The fingers pull this lever of pruning shears, 300 N at x = 100, to drive the blade. From the pivot axis and the blade's rubbing plane (x to the tail, y to the other lever, z to the nut), the 3 mm blade lies on z = -3 with 3 mm pins at (-25.7, 5.2), (-8.8, 5.1) and (5.9, -8.4). An 11.04 mm bush enters from behind, its 15 × 1 mm flange seated at z = -7.4. The latch's M4 screw stands at (18, -6.7) over an 8.7 mm washer on z = 4.9; the latch's tail, 4 mm in radius, stops at (24.9, -15.5), above z = 5.5. The other lever's flat, y = 3.9, meets an 8 × 5.5 mm rubber buffer with a 9.6 mm foot at x = 21, then metal 2.5° later. A spring of 4.8 mm bore seats at (35.5, -6.3, -2). 50,000 a year, outdoors, under a soft grip.

One forging in aluminium 6061-T6 can hold the blade, latch, buffer and spring, so no separate bracket has to be joined on. It parts at z = -2. The lower die forms a carrier, milled to 6 mm thick, that runs forward behind the blade to the front pin. That pin sits 26.2 mm from the pivot and takes 30,000 / 26.2 = 1,145 N.

The pin holes are 2.98 mm and the bush's bore 11 mm, so both are press fits. A 16 mm recess lets the flange seat on a milled face.

The buffer's pocket is 9 mm wide and 4.6 mm deep. The 9.6 mm foot grips in it, the 8 mm body has room to swell, and 0.9 mm stands proud of the milled stop around it. That is the gap which 2.5° closes at x = 21.

The spring's 4 mm peg and the latch's stop lug are forged on. The lug is milled hollow to fit the latch's round tail.

CAD program (CadQuery, mm):

```python
"""Finger handle."""

import math
import cadquery as cq


def polar(radius, angle, centre=(0, 0)):
    return centre[0] + radius * math.cos(math.radians(angle)), centre[1] + radius * math.sin(math.radians(angle))


blade_t = 3
squeeze = 2.5
pin_seat_d = 2.98  # the pins are pressed down flush with the carrier's back
pins = [(-25.7, 5.2), polar(10.2, 150), polar(10.2, -55)]
parting, head_half, draft_angle, edge_r = -2, 7, 3, 2
head_top, head_bottom = parting + head_half, parting - head_half
palm_stop, finger_stop, stop_stock = 3.9, 1.7, 1  # the faces on either side of the buffer, and what is milled off the closing stop
buffer_x = 21
buffer_hole_d = 9
buffer_hole = 4.6
land = cq.Plane(cq.Location((0, 0, 0), (0, 0, 1), -squeeze) * cq.Location((buffer_x, palm_stop, parting), (1, 0, 0), -90))  # the finger handle's closing stop, round the buffer's lower half
land_run, land_w = 10, 8
flank_end, flank_angle = (27.6, -23.6), 158.7  # the finger handle's straight outer side
finger_rear = [(*flank_end, 2.5), (37.8, -12.2, 4), (37.8, -8.1, 2.5), (28.5, -8.1, 4)]
finger_head = [(*polar(27, flank_angle, flank_end), 2.5), *finger_rear, (26.5, finger_stop, 2.5), (14.6, finger_stop, 2.5), (13, -7.7, 12)]
carrier = [(*polar(37.5, flank_angle, flank_end), 10), *finger_rear, (26.7, 3.3, 2.5), (9.6, 4, 3), (5, 9.9, 8),
           (-29.4, 9.3, 3.5), (-29.4, 2.6, 3.5), (-13, -2.8, 10)]  # its nose keeps to the spine, out of the stem's way
seat_r = 15.2
spot_d, spot_depth, lead_in = 16, 1.6, 0.3  # the seat of the bush's flange
skin = 1.5
core_start = head_half - 0.35  # the half height at which a grip's core begins, inside the head
finger_rows = [(24.5, -24.3, 36, -6.6, 9.5, 1, 0), (28.7, -25.4, 38.8, -6.5, 9.5, 1, 0), (32.7, -24.2, 41.5, -5.6, 9.5, 0.9, 0), (37.3, -20.3, 45, -4.4, 9.5, 0.8, 0),
               (44, -16.4, 49.5, -3.2, 9.5, 0.75, 0), (51.5, -14.7, 55, -2.1, 9.5, 0.7, 0), (59, -14.8, 61.5, -1.4, 9.5, 0.7, 0), (66, -15.1, 67, -1, 9.5, 0.7, 0),
               (72, -13.6, 72.5, -0.8, 9.5, 0.7, 0), (78, -12.4, 78, -0.8, 9.4, 0.7, 0), (84, -12.9, 84, -0.9, 9.2, 0.7, 0), (90, -12.7, 90, -1.2, 9, 0.7, 0),
               (96, -11.4, 96, -1.6, 8.8, 0.7, 0), (102, -11.6, 102, -2.1, 8.5, 0.7, 0), (108, -13.3, 108.5, -2.9, 8.2, 0.7, 0), (114, -14.5, 115, -3.8, 8, 0.7, 0),
               (120, -14.5, 121, -4.9, 7.7, 0.7, 0), (126, -14, 127.5, -6.2, 7.4, 0.7, 0), (132, -15.1, 134, -8.2, 7, 0.7, 0), (138, -17.8, 140.5, -11, 6.5, 0.65, 0),
               (143, -19.9, 145.7, -14.5, 5.4, 0.6, 0)]
spring_x = 35.5
spring_from = -6.3
peg_d = 4
peg_length = 4
boss_d = 6.6
bush_d = 11
flange_seat = head_bottom + spot_depth
latch_at = (18, -6.7)
latch_off = 17
tail_at, tail_r, tail_angle = 11.2, 4, -69
tail_off = polar(tail_at, tail_angle + latch_off, latch_at)
lug_at, lug_r, lug_top = polar(6.3, 0, tail_off), 2.7, 6.6  # the tail stops on a lug of the forging in the grip's mouth
lug_floor = head_top + 0.1  # its face is milled down to here
washer_seat_d, washer_seat = 9, head_top - 0.1
latch_thread_d = 4
relief_d, relief_depth = 4.1, 1.2  # room for the thread's run-out, so that the shoulder seats


def rounded(corners, plane="XY"):
    """A closed outline through corners (x, y, radius)."""
    outline = cq.Workplane(plane)
    points = [cq.Vector(x, y, 0) for x, y, _ in corners]
    for k, corner in enumerate(points):
        radius = corners[k][2]
        back = (points[k - 1] - corner).normalized()
        ahead = (points[(k + 1) % len(points)] - corner).normalized()
        half_angle = back.getAngle(ahead) / 2
        run = radius / math.tan(half_angle)
        start, end = corner + back * run, corner + ahead * run
        outline = outline.lineTo(start.x, start.y) if k else outline.moveTo(start.x, start.y)
        if radius:
            middle = corner + (back + ahead).normalized() * (radius / math.sin(half_angle) - radius)
            outline = outline.threePointArc((middle.x, middle.y), (end.x, end.y))
    return outline.close()


def half_head(corners, side):
    """What one forging die forms of a handle's head: above (1) or below (-1) the parting."""
    half = rounded(corners).extrude(head_half, taper=draft_angle).faces(">Z").edges().fillet(edge_r)
    if side < 0:
        half = half.mirror("XY")
    return half.translate((0, 0, parting))


def section(middle, across, half, high, full, scoop, crown):
    """A handle's cross-section: four curves from the parting, where they lean for draft, to the crown."""
    def curve(edge, up, peak, k):
        lean = math.copysign(0.09 * k * high, edge)
        return [(edge, 0), (edge - lean, k * up), (peak + k * (edge - lean - peak), up), (peak, up)]

    return (
        cq.Workplane(cq.Plane(middle, across, across.cross(cq.Vector(0, 0, 1))))
        .bezier(curve(half, high, crown, full))
        .bezier(curve(-half, high, crown, full * (1 - 0.75 * scoop))[::-1])
        .bezier(curve(-half, -high, 0, full))
        .bezier(curve(half, -high, 0, full)[::-1])
        .wire()
        .val()
    )


def lever(rows, inset=0):
    """A smooth body through the rows, with a round tail; with an inset, the core under a skin that thick."""
    sections = []
    outers, inners = ([cq.Vector(row[k], row[k + 1], parting) for row in rows] for k in (0, 2))
    for k, (high, full, scoop) in enumerate(row[4:] for row in rows):
        across = (outers[k] - inners[k]).normalized()
        slant = [(edge[min(k + 1, len(rows) - 1)] - edge[max(k - 1, 0)]).normalized().cross(across).Length for edge in (outers, inners)]
        gap = high - core_start if inset and not k else inset
        outer, inner = outers[k] - across * (gap / slant[0]), inners[k] + across * (gap / slant[1])
        middle, half = (outer + inner) * 0.5, (outer - inner).Length / 2
        crown = scoop * (half + 3 * inset) / 4
        sections.append(section(middle, across, half, high - gap, full, scoop, crown))
    along = across.cross(cq.Vector(0, 0, across.y)).normalized()
    for size in (0.8, 0.5, 0.2):
        sections.append(section(middle + along * (half * math.sqrt(1 - size**2)), across, half * size, (high - inset) * size, full, scoop, crown * size))
    return cq.Workplane(obj=cq.Solid.makeLoft(sections))


def peg(y):
    """The spring's seat at y, with the peg that points into the spring."""
    profile = [(0, -4, 0), (boss_d / 2, -4, 0), (boss_d / 2, -0.15, 0.5), (peg_d / 2, 0.05, 0), (peg_d / 2 - 0.5, peg_length, 1.2), (0, peg_length, 0)]
    return rounded(profile, cq.Plane((spring_x, y, parting), (0, 0, -1), (1, 0, 0))).revolve(360, (0, 0, 0), (0, 1, 0))


def latch_lug():
    return (
        cq.Workplane("XY", origin=(*lug_at, head_top - 1))
        .circle(lug_r)
        .extrude(lug_top - head_top + 1, taper=5)
        .faces(">Z")
        .edges()
        .fillet(0.6)
    )


def finger_forging():
    return (
        half_head(finger_head, 1)
        .union(half_head(carrier, -1))
        .union(lever(finger_rows, skin))
        .union(peg(spring_from))
        .union(latch_lug())
    )


def step_drilling(d, depth):
    """The wider mouth of a tapped hole, from z = 0 down, with the drill's point."""
    return (
        cq.Workplane("XZ")
        .polyline([(0, 0), (0, -depth - d / 2 * math.tan(math.radians(20))), (d / 2, -depth), (d / 2, 0)])
        .close()
        .revolve(360, (0, 0, 0), (0, 1, 0))
    )


handle = finger_forging()

# the blade's seat
seat = cq.Workplane("XY", origin=(0, 0, -blade_t))
handle = handle.cut(
    seat.circle(seat_r).extrude(2 * head_half)
    .union(cq.Workplane("XY", origin=(0, 0, -blade_t)).center(-35 / 2, 0).rect(35, 25).extrude(2 * head_half))
)

# the bush's bore and the seat of its flange
handle = handle.cut(cq.Workplane("XY", origin=(0, 0, head_bottom)).circle(spot_d / 2).extrude(spot_depth, both=True))
handle = handle.cut(cq.Workplane("XY").circle(bush_d / 2).extrude(3 * head_half, both=True))
bore_box = cq.selectors.BoxSelector(
    (-bush_d / 2 - 0.5, -bush_d / 2 - 0.5, flange_seat - 0.1),
    (bush_d / 2 + 0.5, bush_d / 2 + 0.5, flange_seat + 0.1),
    boundingbox=True,
)
handle = handle.edges(bore_box).chamfer(lead_in)

handle = handle.cut(cq.Workplane("XY").pushPoints(pins).circle(pin_seat_d / 2).extrude(3 * head_half, both=True))

# the latch's thread and washer seat
handle = handle.cut(cq.Workplane("XY", origin=(*latch_at, washer_seat)).circle(washer_seat_d / 2).extrude(head_half))
handle = handle.cut(cq.Workplane("XY", origin=(*latch_at, washer_seat)).circle(latch_thread_d / 2).extrude(-3 * head_half))
handle = handle.cut(step_drilling(relief_d, relief_depth).translate((*latch_at, washer_seat)))

# the latch's stop
handle = handle.cut(cq.Workplane("XY", origin=(*tail_off, lug_floor)).circle(tail_r).extrude(head_half))

# the closing stop
handle = handle.cut(cq.Workplane(land).center(0, head_half / 2).slot2D(land_run + land_w, land_w).extrude(stop_stock))
handle = handle.cut(cq.Workplane(land).circle(buffer_hole_d / 2).extrude(-buffer_hole))

result = handle
```
